A mower's cutter needs a cover over its spinning disc, which rises and sinks with it. Use the cutter's axis and the blades' plane as datum, z up. The blades sweep a radius of 110 mm, and their screws' heads hang 2.7 mm below the plane. The disc and hub below your part reach z 25 near the axis, within a radius of 18 mm. You screw up against the motor's carrier at z 28, with four 2.9 mm screws at 33.5 mm radius. The motor's own screw heads hang 2.2 mm below the carrier, out to 23 mm radius. Outside 37.5 mm radius a rubber lip, 1.8 mm thick, lies between you and the carrier and wants squeezing to 1.5 mm.

Guards stand 120 mm to either side. In front you have 140 mm, over 30 degrees each way. The whole cutter floats and weighs 1 kg. When the mower drives over a root, your part must lift it before the blades touch. At the lowest cut, a root that passes under the mower's skirt stands up to 16 mm above the blades' plane. Wet grass sticks to everything here. 20,000 a year.

This is a bell: flat out to 62 mm, then falling to a rim at 116 mm radius. The rim and the skids' feet end at z -4, below the blades and 1.3 mm below their screws' heads. If they ended 3 mm above the blades' plane, a root that bears them would stand 3 mm into the blades. Only between the skids does the rim stay up, at z 3, to let the grass in; elsewhere the grass bends under the rim and springs up behind it. The rim's inside clears the blades by 2.9 mm, and a blade that has swung back on its screw by 1.3 mm. PP takes knocks without cracking, and wet grass comes off it easily. The wall is 3 mm.

Inside 37.1 mm the top touches the carrier squarely. Outside that it lies 1.5 mm lower, so screwing it down squeezes the rubber lip by the right amount. The hole in the middle, 52 mm across, clears the hub, and the motor's screw heads by 3 mm.

Seven skids stand in front, one in the middle and the others at 9, 19 and 29 degrees either side. They reach 22 mm beyond the rim and slope up at 45 degrees, from z -4 to z 18, so they meet the highest root, at 16. With a friction of 0.3 it takes 10 x tan(45 + 17) = 19 N to push the 1 kg cutter up a root. A slope of 35 degrees would take only 13 N, but would end at z 11.4, too low for that root.

The gaps between the feet are at most 16 mm wide. A root that lies along the way sinks 4 mm into such a gap, up to the blades, only if it is under 20 mm thick. The blades run at least 20 mm over the lawn, so it would have to stand clear of the ground. Without the middle skid, a root 66 mm thick would reach them. The screws' heads are a weak spot: a root under about 50 mm thick sinks the 1.3 mm up to them, and they run only 17.3 mm over the lawn, so even a root on the ground can strike and wear them. A worn head can let its blade fly, so new screws must go in with new blades. A few thin ribs let the grass pass between them. Parted at the rim, whose gaps the mould's core fills from below, it moulds without slides.

CAD program (build123d, mm):

```python
"""Blade shield. The dome over the disc, with skids in front; it rises with the carrier, and clamps the rubber lip to it. The front is -y."""

import math
from build123d import *

CUT = Mode.SUBTRACT
DRAFT = 1.0
SMALL_CLEAR = 3.3
CARRIER_FOOT = 28
LIP_SQUEEZED = 1.5
SHIELD_R, SHIELD_WALL, SHIELD_SCREW_R, SHIELD_HOLE_R = 116, 3, 33.5, 26
SHIELD_FLAT_R, SHIELD_RIM_Z, GAP_Z = 62, -4, 3  # the rim ends below the blades and their screws' heads, but stays up between the skids
SKID_ANGLES, SKID_REACH, SKID_SLOPE = (-29, -19, -9, 0, 9, 19, 29), 22, 45  # from the front; they lift the cutter over what passes under the skirt
SKID_FOOT = 3.8  # width of a foot at the rim's inside


def around(radius, count, start=0, at=(0, 0)):
    """Places evenly spaced on a circle."""
    return [(at[0] + radius * math.cos(a), at[1] + radius * math.sin(a)) for a in (math.radians(start + 360 * k / count) for k in range(count))]


def slope(degrees):
    return math.tan(math.radians(degrees))


def outline(points, radius=0, plane=Plane.XY):
    """A polygon with round corners, as a face on a plane."""
    face = Face(Wire.make_polygon([(*p, 0) for p in points]))
    face = face if face.normal_at().Z > 0 else Face(Wire.make_polygon([(*p, 0) for p in reversed(points)]))
    return plane * (face.fillet_2d(radius, face.vertices()) if radius else face)


def cone(d, z0, z1, draft=DRAFT, at=(0, 0)):
    """A pin, boss or hole that is d across at z0 and widens toward z1."""
    plane, high = Plane((*at, z0), z_dir=(0, 0, z1 - z0)), abs(z1 - z0)
    return Solid.make_cone(d / 2, d / 2 + high * slope(draft), high, plane) if draft else Solid.make_cylinder(d / 2, high, plane)


def turned(profile):
    """A profile of (radius, z) revolved about z."""
    return Solid.revolve(outline(profile, plane=Plane.XZ), 360, Axis.Z)


SHIELD_SCREWS = around(SHIELD_SCREW_R, 4, 45)


def under_skids():
    """The wedge of room under the shield's skids."""
    reach, half = SKID_REACH + 3, SKID_ANGLES[-1] + 3
    wedge = outline([(SHIELD_R, SHIELD_RIM_Z), (SHIELD_R + reach, SHIELD_RIM_Z), (SHIELD_R + reach, SHIELD_RIM_Z + reach * slope(SKID_SLOPE))], plane=Plane.XZ)
    return Rot(0, 0, -90 - half) * Solid.revolve(wedge, 2 * half, Axis.Z)


def grass_gaps():
    """The notches in the rim between the skids' feet; they widen downward, so that the mould's core can fill them."""
    low, gaps = SHIELD_RIM_Z - 3, []
    lean = (GAP_Z - low) * slope(DRAFT)
    for a, b in zip(SKID_ANGLES, SKID_ANGLES[1:]):
        half = (SHIELD_R - SHIELD_WALL) * math.sin(math.radians((b - a) / 2)) - SKID_FOOT / 2
        face = outline([(-half, low), (half, low), (half - lean, GAP_Z), (lean - half, GAP_Z)], SHIELD_WALL / 2, Plane.XZ.offset(SHIELD_R - 10))
        gaps.append(Rot(0, 0, (a + b) / 2) * Solid.extrude(face, (0, -12, 0)))
    return gaps


top, wall, land, rim = CARRIER_FOOT - LIP_SQUEEZED, SHIELD_WALL, SHIELD_SCREW_R + 3.6, SHIELD_RIM_Z
tip, skid_top = SHIELD_R + SKID_REACH, rim + SKID_REACH * slope(SKID_SLOPE) + 1.6
skid = [(SHIELD_R - 1, rim + 0.5), (tip, rim + 0.5), (tip - 0.4, skid_top), (SHIELD_R - 28, skid_top), (SHIELD_R - 28, skid_top - 1), (SHIELD_R - 4.6, 13.6), (SHIELD_R - 1.4, 10.4)]
with BuildPart() as shield:
    add(turned([(SHIELD_HOLE_R, CARRIER_FOOT), (land, CARRIER_FOOT), (land, top), (SHIELD_FLAT_R, top), (SHIELD_R - 4, 15), (SHIELD_R - 0.3, 11), (SHIELD_R, rim), (SHIELD_R - wall, rim),
                (SHIELD_R - wall - 0.4, 9.8), (SHIELD_R - 5.4, 12.2), (SHIELD_FLAT_R - 0.4, top - wall), (SHIELD_HOLE_R + 0.1, top - wall)]))
    with Locations(*[Rot(0, 0, angle - 90) for angle in SKID_ANGLES]):
        add(Solid.make_loft([Wire.make_polygon([(r, way * (1.1 + (skid_top - z) * slope(DRAFT)), z) for r, z in skid]) for way in (1, -1)], ruled=True))
    add(under_skids(), mode=CUT)
    add(grass_gaps(), mode=CUT)
    with Locations(*SHIELD_SCREWS):
        add(cone(SMALL_CLEAR, CARRIER_FOOT, top - wall), mode=CUT)

result = shield.part
```
